A turbopump sucks on a coating chamber through a level tube of 200 mm bore. A dropped tool or other loose piece could reach the gate valve and the rotor. This part stops the thicker ones.
- It sits across the tube, 4 mm behind the end that opens into the chamber, and stays there for good. The tube is 304L.
- It must hold back anything more than 10 mm thick.
- The pump draws 1200 l/s. At least half of that must remain behind the screen.
- It carries no load beyond a touch when the chamber is wiped.
- High vacuum, below 1e-3 Pa, so no coating and no trapped air.
- One in each machine, 20 a year. We have lasers but no press tools.

Gas should pass and thick pieces shouldn't, so the screen is a thin disc with as much of it cut away as its bars allow. It is 1 mm 304L, 199.6 mm across, laser-cut, and welded into the tube of the same steel. A disc exactly as wide as the bore would have no play to slip it in. The 0.4 mm taken off its diameter leaves a gap of 0.2 mm all round for the weld to close.

- Fifteen rows of slots are 9 mm high, just under the 10 mm limit. The rows are 12 mm apart, which leaves 3 mm bars.
- A 4 mm bridge down the middle splits each row in two. Without it the longest bars would span 182 mm instead of 89 and bend more easily.
- The slots get shorter toward top and bottom, so that a rim about 8 mm wide remains for the weld.
- The open area is 181 cm², 58% of the disc. Air at room temperature passes a thin opening at 11.6 l/s per cm², so 2100 l/s. In line with the pump that leaves 1 / (1/1200 + 1/2100) = 760 l/s, more than half.

CAD program (CadQuery, mm):

```python
"""Pump screen."""

import cadquery as cq

PUMP_BORE = 200
WELD_PLAY = 0.4  # on the diameter, to slip the disc into the tube

screen = cq.Workplane("XY").circle((PUMP_BORE - WELD_PLAY) / 2).extrude(1)

for k in range(-7, 8):
    length = round((92 ** 2 - (12 * abs(k) + 4) ** 2) ** 0.5) - 3
    x = (length + 4) / 2
    slots = (
        cq.Workplane("XY")
        .pushPoints([(-x, 12 * k), (x, 12 * k)])
        .rect(length, 9)
        .extrude(1)
        .edges("|Z")
        .fillet(2)
    )
    screen = screen.cut(slots)

result = screen
```
